- Leads a focused laser beam and clean purge gas from the window of a welding head down to a replaceable nozzle.
- Datum: the head's lower face; distances run downward.
- At the datum: an M28×1 internal thread, 12 mm deep.
- The nozzle screws in at 163 mm. It has an M12×1 thread, reaches 8 mm into this part and is Ø17 at the joint.
- Room the beam needs, weaving included: Ø17 at the datum, Ø9.9 at 117 mm, Ø7.2 at 163 mm. Above the datum, in the thread, it needs Ø18.
- Gas must leave only by the nozzle.
- Heat and spatter from a weld 195 mm below the datum; occasional knocks against fixtures.
- We build 300 heads a year.

The beam narrows on its way down, so the bore can too. It is 22 mm from the top to 117 mm down, then 11 mm to the nozzle, the core size of the lower thread. The step comes where the beam's envelope is 9.9 mm, which leaves 0.55 mm a side; any higher and that gap shrinks. A 10 mm bore would clear the beam there by only 0.05 mm a side, and a slight tilt at the shoulder or play in the thread uses that up, so the laser could strike the step.

The tightest place is now in the nozzle. Its 8 mm bore begins 155 mm down, where the beam needs 7.7 mm, so it clears by less than 0.2 mm a side. The nozzle's designer is asked to flare that bore from 8 mm at the joint to 9 mm at its inner end, which leaves at least 0.4 mm a side. Nothing changes here for that.

The top carries an M28×1 thread behind a relief, 10 mm long in all, above a Ø38 shoulder that seats on the head. The bottom is tapped M12×1, 10 mm deep.

The body is Ø37, which leaves a 7.5 mm wall that shrugs off knocks and carries heat upward. Below a step, the last 31 mm taper from 32 to 18 mm, to meet the nozzle. A few shallow grooves run round the outside.

All of it is round on one axis, so it is turned from 6061 bar in two chuckings, and the lower thread is finished on the mill. It is anodised.

The model, in build123d:

```python
"""Nozzle tube. z runs upward from the nozzle's tip; the brief's datum, the head's lower face, is at z = 187 (WINDOW_Z)."""

import math
from build123d import *

HERE = Location()
FRONT = Location(Plane.XZ)
WINDOW_Z = 187
NOZZLE = 24
PITCH = {3: 0.5, 4: 0.7, 5: 0.8, 6: 1, 8: 1.25, 10: 1.5, 12: 1.75, 16: 2}


def polygon(points, r=0.0):
    with BuildSketch() as sketch:
        with BuildLine():
            Polyline(*points, close=True)
        make_face()
        if r:
            fillet(sketch.vertices(), r)
    return sketch.face()


def half_section(profile):
    """A closed outline of (radius, z); a third number rounds that corner, or chamfers it if it is negative."""
    with BuildSketch() as sketch:
        add(polygon([p[:2] for p in profile]))
        for r, z, size in (p for p in profile if len(p) == 3):
            corner = sketch.vertices().sort_by_distance((r, z, 0))[0]
            fillet(corner, size) if size > 0 else chamfer(corner, -size)
    return sketch.face()


def turned(profile):
    revolve(half_section(profile).moved(FRONT), Axis.Z)


def holes(d, mouth, end, points=((0, 0),), at=HERE, kind="drill", pitch=None):
    """Holes from mouth to end: drilled, flat-bottomed, reamed or tapped. A blind thread's core hole goes two pitches deeper, a blind pin hole's 1."""
    with Locations(*[at * Pos(x, y, (mouth + end) / 2) for x, y in points]):
        Cylinder(d / 2, abs(end - mouth), mode=Mode.SUBTRACT)
    if kind == "tap":
        pitch = pitch or PITCH[d]
        with Locations(*[at * Pos(x, y, end + math.copysign(pitch, end - mouth)) for x, y in points]):
            Cylinder((d - pitch) / 2, 2 * pitch, mode=Mode.SUBTRACT)
    if kind == "ream blind":
        with Locations(*[at * Pos(x, y, end) for x, y in points]):
            Cylinder(round(d - 0.2, 1) / 2, 2, mode=Mode.SUBTRACT)


with BuildPart() as tube:  # M28 x 1 above; the narrow bore is the core size of the M12 x 1 below
    turned([(5.5, NOZZLE), (9, NOZZLE), (16, 55), (18.5, 55), *[(r, z + dz) for z in (61, 108, 115) for r, dz in ((18.5, 0), (17.5, 0), (17.5, 3), (18.5, 3))], (18.5, 166), (17.5, 166), (17.5, 169), (19, 169),
            (19, WINDOW_Z), (13.2, WINDOW_Z), (13.2, WINDOW_Z + 2), (14, WINDOW_Z + 2), (14, WINDOW_Z + 10, -0.7), (11, WINDOW_Z + 10), (11, 70), (5.5, 70)])
    holes(12, NOZZLE, NOZZLE + 10, kind="tap", pitch=1)

result = tube.part
```
